This housing joins a painting robot's elbow reducer to its lower arm, and holds the elbow's motor. Distances run from the reducer's face, which has a 130 mm pilot bore and twelve M8 threads on 158 mm. At 98 mm follows a brake housing, 140 mm across, with a 110 mm spigot 4 mm long, twelve M8 screws on 125 mm and two 8 mm dowels on the same circle.

The stator, 110 mm across, lies from 18 to 84 mm, and must not turn under 13 N m when warm. A slot in its outside, 6.2 mm wide, 20 mm long and 2 mm deep, is centred at 66 mm. The rotor leaves it a 1 mm air gap and needs a ball bearing, 58 by 7 mm, at 5 to 12 mm. A 58 by 7 mm lip seal sits at −5 to 2 mm. Grease must reach the reducer at 50 mm radius from outside. The joint transmits 1,200 N m of torque and up to 2,900 N m of bending. Solvent mist surrounds it; 300 a year.

The air gap is only 1 mm, so the stator's bore and the bearing seat must share one axis. Both are turned in one chucking, from thick-walled 6061-T6 tube. Aluminium also carries the motor's heat outward.

The neck is 140 mm outside and 110 mm inside. Its 15 mm wall takes the M8 threads on the 125 mm circle in its middle. With those twelve holes and the two dowel holes taken out, 2,900 N m of bending gives about 20 MPa, so the threads set the wall and not the stress.

A flange of 176 by 12 mm bolts to the reducer, centred by a 5 mm spigot. The stator rests on a 3 mm shoulder. Because warm aluminium grows away from it, an M6 set screw through the wall keeps it from turning.

Seal and bearing sit back to back, with a 3 mm web between them. Two drillings from the flange's rim meet two from the spigot's end, and bring grease in and out.

CAD program (build123d, mm):

```python
"""Motor barrel. The neck between lower arm and elbow; it houses the stator of J3, the elbow's axis.
The reducer's face lies on z = 124, and z runs toward the brake housing."""

import math
from typing import NamedTuple
from build123d import *

class Turned(NamedTuple):
    """A turned piece along z: where it starts, and its steps (diameter, up to z) outside and inside."""
    start: float
    outside: list
    inside: list = ()


class Bearing(NamedTuple):
    """Catalogue sizes; the rings meet at the diameter `split`, and the inner one stands `proud` of the outer on one side."""
    name: str
    bore: float
    outside: float
    width: float
    split: float
    grams: float
    proud: float = 0

    @property
    def seat(self):
        """The bore that grips the outer ring."""
        return self.outside - SNUG


class Holes(NamedTuple):
    """Like holes in a face that looks out of the metal. seat: a counterbore that rises so far from the face, for the head or its washer."""
    face: Plane
    at: list
    d: float
    depth: float
    kind: str = "drill"
    through: bool = True
    size: int = 0
    seat: float = 0
    sunk: bool = False
    pitch: float = 0
    washer: bool = False

    @property
    def places(self):
        return [self.face.location * Pos(*p) for p in self.at]

    @property
    def seat_d(self):
        return (WASHERS[self.size][1] if self.washer else HEAD[self.size]) + 1

    @property
    def core(self):
        return round(self.d - {"drill": 0, "tap": self.pitch, "ream": 0.2 if self.d <= 13 else 0.5}[self.kind] + 1e-6, 1)

    @property
    def drill_depth(self):
        return self.depth + {"drill": 0, "ream": 1, "tap": 1.5 * self.pitch + 0.2}[self.kind]


class Seat(NamedTuple):
    """A machined round recess whose floor lies on the face; `cored` is the diameter that is free before, `mouth` the height of its lead-in."""
    face: Plane
    d: float
    height: float
    cored: float = 0
    mouth: float = 0

    @property
    def lead_in(self):
        return 2 * LEAD_IN if self.mouth > 8 else LEAD_IN


class Land(NamedTuple):
    """A milled face inside an outline: a rim of that width, or all of it."""
    face: Plane
    shape: list
    width: float = 0
    height: float = 4


class Keyseat(NamedTuple):
    """A keyseat in a shaft of diameter d, for a key (width, height, length), centred at z, at an angle from +x."""
    d: float
    z: float
    key: tuple
    depth: float
    angle: float = 0


DRAFT = 1.5
LEAD_IN = 0.5
PLAY = 0.04
SNUG = 0.01
PITCH = {3: 0.5, 4: 0.7, 5: 0.8, 6: 1, 8: 1.25, 10: 1.5, 12: 1.75, 16: 2, 20: 2.5}
CLEARANCE = {3: 3.4, 4: 4.5, 5: 5.5, 6: 6.6, 8: 9, 10: 11, 12: 13.5, 20: 22}
HEAD = {3: 5.5, 4: 7, 5: 8.5, 6: 10, 8: 13, 10: 16, 12: 18, 20: 34}  # M20: its washer
WASHERS = {8: (8.4, 16, 1.6), 12: (13, 24, 2.5), 20: (21, HEAD[20], 3)}
J3_CASE_END = 124
J3_CASE_D = 176
J3_OUTPUT_D = 130
J3_CASE_BOLTS = (12, 158, 0)
BARREL_FLANGE = J3_CASE_END + 12
NECK_D = 140
NECK_JOINT = 222
NECK_BOLTS = (12, 125, 15)
J3_STOP_ANGLE = -30
J3_GREASE_R = 50
J3_GREASE_ANGLES = {"inlet": 15, "outlet": 225}
STATOR_D = 110
STATOR = (142, 208)
B6809 = Bearing("ball bearing 6809-2RS, 45x58x7", 45, 58, 7, 51.5, 40)
J3_SEAL = (45, 58, 7)


def polar(r, degrees):
    return r * math.cos(math.radians(degrees)), r * math.sin(math.radians(degrees))


def ring(count, diameter, first=0):
    """The points of a bolt circle."""
    return [polar(diameter / 2, first + 360 * k / count) for k in range(count)]


def grown(circles, by):
    return [(x, y, r + by) for x, y, r in circles]


def normals(circles):
    """For each circle of an outline, the angles at which the outline comes to it and leaves it."""
    leaving = [math.degrees(math.atan2(y1 - y0, x1 - x0) - math.acos((r0 - r1) / math.hypot(x1 - x0, y1 - y0)))
               for (x0, y0, r0), (x1, y1, r1) in zip(circles, circles[1:] + circles[:1])]
    return list(zip(leaving[-1:] + leaving, leaving))


def outline(circles):
    """The face inside an outline."""
    if len(circles) == 1:
        x, y, r = circles[0]
        return Face(Wire.make_circle(r, Plane((x, y, 0))))
    arcs = []
    for (x, y, r), (come, go) in zip(circles, normals(circles)):
        turn = (go - come) % 360 if r > 0 else -((come - go) % 360)
        arcs.append([Vector(x, y) + Vector(polar(r, come + turn * t)) for t in (0, 0.5, 1)])
    edges = [(Edge.make_three_point_arc(*a), Edge.make_line(a[2], b[0])) for a, b in zip(arcs, arcs[1:] + arcs[:1])]
    return Face(Wire([edge for pair in edges for edge in pair]))


def slab(circles, plane, height, edge=0, draft=DRAFT):
    """An outline raised from a plane with draft, its top edge rounded."""
    with BuildPart() as part:
        extrude(outline(circles), height, taper=draft)
        if edge:
            fillet(part.faces().sort_by(Axis.Z)[-1].edges(), edge)
    return plane * part.part


def prism(circles, plane, height, edge=0):
    return slab(circles, plane, height, edge, draft=0)


def revolved(points, place=Plane.XY):
    """A body of revolution about z through corners (r, z), or (r, z, fillet)."""
    with BuildPart() as part:
        with BuildSketch(Plane.XZ) as section:
            Polygon(*[p[:2] for p in points], align=None)
            for r, z, radius in (p for p in points if len(p) == 3):
                fillet(section.vertices().sort_by_distance((r, z, 0))[0], radius)
        revolve(axis=Axis.Z)
    return place * part.part


def up(z, frame=Location()):
    """The face at height z of a frame that looks along its axis."""
    return Plane(frame * Pos(0, 0, z))


def down(z, frame=Location()):
    """The face that looks the other way; its y is the frame's -y."""
    return Plane(frame * Pos(0, 0, z) * Rot(180, 0, 0))


def radial(r, z, angle, frame=Location()):
    """The face that looks away from a frame's axis, at a radius, height and angle."""
    return up(r, frame * Pos(0, 0, z) * Rot(0, 0, angle) * Rot(0, 90, 0))


def flipped(points):
    """Points or an outline, as a face that looks down sees them."""
    return [(p[0], -p[1], *p[2:]) for p in points[:1] + points[:0:-1]]


def tapped(face, at, size, depth, through=False, pitch=0):
    return Holes(face, at, size, depth, "tap", through, size, pitch=pitch or PITCH[size])


def clear(face, at, size, depth, seat=0, sunk=False, washer=False):
    return Holes(face, at, CLEARANCE[size], depth, size=size, seat=seat, sunk=sunk, washer=washer)


def reamed(face, at, d, depth, through=False):
    return Holes(face, at, d, depth, "ream", through)


def cutters(feature):
    """The solids that a machined feature takes away."""
    if isinstance(feature, Land):
        return [prism(grown(feature.shape, 1.5), feature.face, feature.height)]
    if isinstance(feature, Seat):
        r, c = feature.d / 2, feature.lead_in
        wall = [(r, feature.mouth - c), (r + c, feature.mouth), (r + c, feature.height)] if feature.mouth else [(r, feature.height)]
        return [revolved(list(dict.fromkeys([(0, 0), (r, 0), *wall, (0, feature.height)])), feature.face)]
    if isinstance(feature, Keyseat):
        return [key_place(feature) * make_key(feature.key)]
    h, r = feature, feature.d / 2
    mouth = [(0, h.seat), (h.seat_d / 2, h.seat), (h.seat_d / 2, 0), (r, 0)] if h.seat else [(0, 0), (r, 0)]
    if h.sunk:
        mouth = [(0, 0), (1.12 * h.size + 0.05, 0), (r, r - 1.12 * h.size - 0.05)]
    core = h.core / 2
    point = [] if h.through else [(core, -h.depth), (core, -h.drill_depth)]
    tip = -h.depth if h.through else -h.drill_depth - 0.6 * core
    hole = revolved(list(dict.fromkeys([*mouth, (r, -h.depth), *point, (0, tip)])))
    return [place * hole for place in h.places]


def machine(features):
    """Cuts lands, seats, holes and keyseats from the part that is being built, in their order."""
    for feature in features.values():
        add(cutters(feature), mode=Mode.SUBTRACT, clean=False)


def contour(start, steps, side):
    """The corners (r, z) along the outside (side 1) or inside (-1) of a turned piece, with a lead-in on each edge that isn't a groove's."""
    ends, points = [start, *(z for _, z in steps)], []
    drops = lambda k, n: side * (steps[k][0] - steps[n][0]) / 2 if 0 <= n < len(steps) else 9
    groove = lambda k: 0 < k < len(steps) - 1 and drops(k, k - 1) < 0 and drops(k, k + 1) < 0
    for k, (d, _) in enumerate(steps):
        for n, z, way in ((k - 1, ends[k], 1), (k + 1, ends[k + 1], -1)):
            c = 0 if groove(n) else LEAD_IN if drops(k, n) > LEAD_IN + 0.2 else drops(k, n)
            points += [(d / 2 - side * c, z), (d / 2, z + way * c)][::way] if c > 0 else [(d / 2, z)]
    return list(dict.fromkeys((round(r, 4), round(z, 4)) for r, z in points))


def turn(piece):
    """Revolves a turned piece's section into the part that is being built."""
    inside = contour(piece.start, piece.inside, -1) if piece.inside else [(0, piece.start), (0, piece.outside[-1][1])]
    add(revolved(contour(piece.start, piece.outside, 1) + inside[::-1]))


def key_place(seat):
    return Rot(0, 0, seat.angle) * Pos(seat.d / 2 - seat.depth, 0, seat.z) * Rot(0, 90, 0)


NECK_DOWELS = ring(2, NECK_BOLTS[1])
MOTOR_BARREL = Turned(J3_CASE_END - 5, [(J3_OUTPUT_D - PLAY, J3_CASE_END), (J3_CASE_D, BARREL_FLANGE), (NECK_D, NECK_JOINT)],
                      [(J3_SEAL[1], 126), (53, 129), (B6809.seat, 136), (STATOR_D - 6, STATOR[0]), (STATOR_D, NECK_JOINT)])
STATOR_SLOT = Keyseat(STATOR_D, 190, (6.2, 4, 20), 2, J3_STOP_ANGLE)  # in the stator, not cut here; the set screw stands in it
BARREL_CUTS = {
    "flange screws": clear(up(BARREL_FLANGE), ring(*J3_CASE_BOLTS), 8, BARREL_FLANGE - J3_CASE_END),
    "neck threads": tapped(up(NECK_JOINT), ring(*NECK_BOLTS), 8, 19),
    "neck dowels": reamed(up(NECK_JOINT), NECK_DOWELS, 8, 10),
    "stator screw": tapped(radial(NECK_D / 2, STATOR_SLOT.z, STATOR_SLOT.angle), [(0, 0)], 6, 16, True),
    # From the flange's rim to the reducer's grease room
    "grease ways": Holes(down(MOTOR_BARREL.start), flipped([polar(J3_GREASE_R, angle) for angle in J3_GREASE_ANGLES.values()]), 5, 12, through=False),
    **{f"grease {port} {name}": holes for port, angle in J3_GREASE_ANGLES.items() for face in [radial(J3_CASE_D / 2, J3_CASE_END + 6, angle)]
       for name, holes in (("thread", tapped(face, [(0, 0)], 6, 8)), ("way", Holes(face, [(0, 0)], 4, J3_CASE_D / 2 - J3_GREASE_R, through=False)))},
}


def make_key(key):
    """A round-ended key (width, height, length), after DIN 6885."""
    with BuildPart() as part:
        with BuildSketch():
            SlotOverall(key[2], key[0])
        extrude(amount=key[1])
    return part.part


with BuildPart() as part:
    turn(MOTOR_BARREL)
    machine(BARREL_CUTS)

result = part.part
```
